A flipper belt on a robot is tightened by sliding its end wheel's pin outward along a slot, and a small adjuster must set that position and hold it. The pin stands on the flipper's inner face and is clamped by an M8 screw from the outer face, where the screw passes through the adjuster. The fixed stop is a screw head 7 mm across and 4 mm high on the same face. Its near side is 12 mm from the pin's axis with the pin fully in, and 22 mm with it fully out. The belt pulls the pin inward with about 200 N. Shocks, mud and water must not let it slip back. Quantity: 240 a year.

A flat spiral does this with one piece: turned about the M8 screw, its edge pushes off the stop. The radius grows from 12 to 22 mm over 300 degrees, which covers the whole slot and leaves room for the step back to the start.

The slope is 1.9 mm per radian. That makes 9 degrees at the small end and 5 degrees at the large end, which friction holds if its coefficient is above 0.16. On a wet cam the clamped M8 screw does the rest.

I cut it by laser from 3 mm sheet, as the spiral then costs no more than a circle, and tumble it to take off the sharp edges. At 3 mm it stays below the top of the 4 mm stop, so it can't ride over. The edge touches the stop along a short line, so I use hard 7075-T6. The hole is 8.2 mm, a close fit, because play there would slacken the belt.

The model, in FreeCAD:

```python
"""Tension cam."""

import math

import FreeCAD as App
import Part
from FreeCAD import Vector


def polar(r, angle):
    return Vector(r * math.cos(math.radians(angle)), r * math.sin(math.radians(angle)), 0)


SHEET_T = 3
TIP_SLOT = (-7, 3)
CAM_R = 19
CAM_TURN = 300


def make_tension_cam():
    """A snail under the tip pin's screw."""
    rise = (TIP_SLOT[1] - TIP_SLOT[0]) / CAM_TURN
    spiral = [polar(CAM_R + TIP_SLOT[0] + rise * angle, 180 + TIP_SLOT[0] / rise + angle) for angle in range(0, CAM_TURN + 1, 15)]
    edges = [Part.Arc(*spiral[k : k + 3]).toShape() for k in range(0, len(spiral) - 1, 2)]
    edges.append(Part.LineSegment(spiral[-1], spiral[0]).toShape())
    cam = Part.Face(Part.Wire(edges)).extrude(Vector(0, 0, SHEET_T))
    return cam.cut(Part.makeCylinder(8.2 / 2, SHEET_T))


result = make_tension_cam()
Part.show(result)
```
